In the neck of a reception robot, this part limits how far the head turns and tells the controller where the head stands. It is also the upper pressure plate of a slip clutch.

Measured from the neck's axis, with the head facing forward:
- Shaft 30 mm across, with one flat 13 mm ahead of the axis; the part must turn with it.
- It lies on an acetal gear's friction ring, of radius 22.5 to 25.6 mm, under 100 N, and rubs there when the clutch slips. A circlip holds it from above.
- A fixed post, 8 mm across, stands 37 mm straight behind the axis. The head must stop at 85° to each side.
- A Hall switch looks up at a radius of 34.8 mm, 103° round from the post. It needs a magnet 4 mm across and 2 mm thick above it.
- A guest may twist with 3 N m against the stop.
- 3,000 a year, with no press tool.

Stops, clutch face and magnet all lie in one plane, so a single flat plate does the three jobs. It is laser-cut from 2 mm stainless steel 304, which needs no coating on the rubbing face, and tumbled so that no burr scores the gear.

The disc is 51.6 mm across and covers the friction ring. Its hole is 30.2 mm, with a flat at 13.1 mm, so it slides on the shaft and still turns with it.

Two lugs stand out to 39 mm, beyond the post's centre, so their straight flanks meet it. Each is 24° wide. Half the post takes 6.2° at that radius, so the lugs' middles lie 85 + 6.2 + 12 = 103.2° from the post. A twist of 3 N m presses there with 3 / 0.037 = 81 N, and 1.5 mm fillets ease the lugs' roots. One lug has a 4.1 mm hole for the magnet, as deep as the magnet is thick.

The part in FreeCAD (millimetres):

```python
"""Stop plate. The clutch's upper plate. It turns with the head, whatever the wheel does: its two lugs meet the stop post, and one carries the home magnet."""

import math
import FreeCAD as App
import Part
from FreeCAD import Vector

PLATE_T = 2
YAW_STOP = 85
MAGNET_HOLE_D = 4.1
SPRING_OD = 51.6
PLATE_PLAY = 0.2
LUG_R = 39
LUG_SWEEP = 24
STOP_R = 37
STOP_D = 8
MAGNET_R = 34.8
LUG_ANGLE = YAW_STOP + math.degrees(math.asin(STOP_D / 2 / STOP_R)) + LUG_SWEEP / 2  # from the stop post to a lug's middle
HOME = App.Rotation(Vector(0, 0, 1), 90 + LUG_ANGLE).multVec(Vector(MAGNET_R, 0, 0))
SLEEVE_D = 30
SLEEVE_FLAT = 13


def keyed_disc():
    """The clutch's plates, with the hole for the sleeve and its flat."""
    disc = Part.makeCylinder(SPRING_OD / 2, PLATE_T)
    disc = disc.rotated(Vector(), Vector(0, 0, 1), 90 - LUG_ANGLE)  # the seam goes under a lug
    r = (SLEEVE_D + PLATE_PLAY) / 2
    y = -SLEEVE_FLAT - PLATE_PLAY / 2
    x = math.sqrt(r**2 - y**2)
    arc = Part.Arc(Vector(x, y, 0), Vector(0, r, 0), Vector(-x, y, 0)).toShape()
    flat = Part.makeLine(Vector(-x, y, 0), Vector(x, y, 0))
    sleeve = Part.Face(Part.Wire([arc, flat])).extrude(Vector(0, 0, PLATE_T))
    return disc.cut(sleeve)


def at(r, angle):
    return Vector(r * math.cos(math.radians(angle)), r * math.sin(math.radians(angle)), 0)


root, half = SPRING_OD / 2 - 1, LUG_SWEEP / 2
lug = Part.Face(Part.Wire([
    Part.makeLine(at(root, -half), at(LUG_R, -half)),
    Part.Arc(at(LUG_R, -half), at(LUG_R, 0), at(LUG_R, half)).toShape(),
    Part.makeLine(at(LUG_R, half), at(root, half)),
    Part.makeLine(at(root, half), at(root, -half)),
])).extrude(Vector(0, 0, PLATE_T))
lugs = [lug.rotated(Vector(), Vector(0, 0, 1), angle) for angle in (90 - LUG_ANGLE, 90 + LUG_ANGLE)]
plate = keyed_disc().multiFuse(lugs).removeSplitter()

# upright edges where the lugs leave the disc
corners = [
    e for e in plate.Edges
    if abs(e.BoundBox.ZLength - PLATE_T) < 0.01
    and abs(math.hypot(e.CenterOfMass.x, e.CenterOfMass.y) - SPRING_OD / 2) < 0.01
]
plate = plate.makeFillet(1.5, corners)
plate = plate.cut(Part.makeCylinder(MAGNET_HOLE_D / 2, PLATE_T + 2, HOME - Vector(0, 0, 1)))

result = plate
Part.show(result)
```
